Two of these columns form the spine of a service robot's tower, between a steel deck and a top plate. Heights are from the deck's top face.

- Deck: 3 mm steel, with two 5.5 mm holes under each column, 20 mm apart fore and aft.
- Top plate: underside at 584 mm, with the same holes.
- Rear face: a steel bar that carries a tray is held at 209 and 235 mm, on the column's centre line.
- Front face: standoffs for a cover are held at 88 and 448 mm, on the centre line. Their height must be adjustable to suit the moulded cover.
- Worst load: a hand on the tray's corner, 24 N m fore and aft at the foot of one column.
- Leads run up between the two columns.

Indoor use. The yearly need is 2,000.

Fixings on two faces, some of them adjustable, point to slotted profile. A plain tube would need eight threaded inserts a robot, each at a fixed height.

I take the 20 x 40 mm section in 6063-T6, with its 40 mm side fore and aft, the way the tray bends it. Its 6 mm slots take M5 slot nuts at any height. Two round cores 20 mm apart match the holes in deck and plate.

The piece is sawn to 584 mm, and each core is tapped M5, 16 mm deep, at both ends. When 24 N m tips the column about its lower edge, the screws act 10 and 30 mm from that edge, and the farther one carries 24,000 × 30/(10² + 30²) = 720 N. That is light work for an M5 screw held by 13 mm of thread. Square ends matter more than length, since they set how straight the tower stands.

The model, in build123d:

```python
"""Upright."""

from build123d import *

PLATE = 3
UPPER_Z = 209
UPPER_TOP = UPPER_Z + PLATE
UPRIGHT_W = 20
UPRIGHT_D = 40
TOP_Z = 796


def rod(x, y, z0, z1, d):
    return Solid.make_cylinder(d / 2, abs(z1 - z0), Plane((x, y, min(z0, z1))))


def holes(points, d, z, t):
    return [rod(x, y, z, z + t, d) for x, y in points]


UPRIGHT_L, SLOT_LIP, CORE_D, UPRIGHT_THREAD = TOP_Z - UPPER_TOP, 1.8, 4.2, 16


def upright_section():
    """The 20 x 40 slotted profile, for M5 slot nuts."""
    slot = [(-3.1, 1), (-3.1, -SLOT_LIP), (-5.5, -SLOT_LIP), (-5.5, -3.4), (-2.8, -6.1), (2.8, -6.1), (5.5, -3.4), (5.5, -SLOT_LIP), (3.1, -SLOT_LIP), (3.1, 1)]
    mouths = [Location((0, s * UPRIGHT_D / 2), 90 - 90 * s) for s in (-1, 1)] + [Location((s * UPRIGHT_W / 2, y), -90 * s) for s in (-1, 1) for y in (-10, 10)]
    with BuildSketch() as profile:
        RectangleRounded(UPRIGHT_W, UPRIGHT_D, 1.5)
        with Locations(mouths):
            Polygon(*slot, align=None, mode=Mode.SUBTRACT)
        Polygon((-8.2, -2.7), (-5.8, -2.7), (-2.4, -6.1), (2.4, -6.1), (5.8, -2.7), (8.2, -2.7), (8.2, 2.7), (5.8, 2.7), (2.4, 6.1), (-2.4, 6.1), (-5.8, 2.7), (-8.2, 2.7), align=None, mode=Mode.SUBTRACT)
        with Locations((0, -10), (0, 10)):
            Circle(CORE_D / 2, mode=Mode.SUBTRACT)
    return profile.sketch


with BuildPart() as upright:
    extrude(upright_section(), amount=UPRIGHT_L)
    for z in (0, UPRIGHT_L - UPRIGHT_THREAD):
        add(holes([(0, -10), (0, 10)], 5, z, UPRIGHT_THREAD), mode=Mode.SUBTRACT)  # M5

result = upright.part
```
